Each front lamp of a demolition robot sits with its guard on an upright steel wall, 82 mm wide at its base and 6.35 mm thick, which needs a foot to hold it on the turret's deck. The deck offers two M8 threads, 48 mm apart, on a line 15.6 mm ahead of the wall's front face; they lie 20 and 68 mm from the wall's inboard edge. Wall, lamp and guard weigh about 6 kg, with their centre 0.3 m above the deck, and the whole must come off from above. Reckon with jolts of 5 g. The yearly need is 400.

A jolt of 5 g tips the wall with 6 × 9.81 × 5 × 0.3 = 88 N·m, and the foot has to pass that on to two screws. In a 6.35 mm plate, 90 mm wide less two 9 mm holes, this gives 88,000 / (72 × 6.35² / 6) = 182 MPa, about half of S355's yield. A 3 mm plate would yield.

So the foot is a flat, laser-cut piece of 44 × 90 mm. It stands 4 mm past each end of the wall and 8 mm behind it, enough for a weld all round. In front it reaches 14 mm beyond the screws, which gives it a toe to press on when the lamp nods forward.

The screw heads keep 8 mm from the wall, clear of the weld. The corners have a 6 mm radius.

CAD program (CadQuery, mm):

```python
"""Lamp foot, drawn where the left lamp's lies: X forward and Y to the left from the turret's slew axis, Z up from the deck.
The wall's rear face is at X = LAMP_WALL, and its inboard edge at Y = 180."""

import cadquery as cq

T6 = 6.35
CLEAR = {3: 3.4, 4: 4.5, 5: 5.5, 6: 6.6, 8: 9, 10: 11, 12: 13.5, 16: 17.5, 20: 22}
LAMP_WALL = 466
LAMP_FOOT = ((488, 200), (488, 248))


def panel(x0, y0, x1, y1, thickness, radius):
    return (
        cq.Workplane("XY")
        .box(x1 - x0, y1 - y0, thickness, centered=False)
        .translate((x0, y0, 0))
        .edges("|Z")
        .fillet(radius)
    )


foot = panel(LAMP_WALL - 8, 176, LAMP_WALL + 36, 266, T6, 6)
holes = cq.Workplane("XY").pushPoints(LAMP_FOOT).circle(CLEAR[8] / 2).extrude(T6)

result = foot.cut(holes)
```
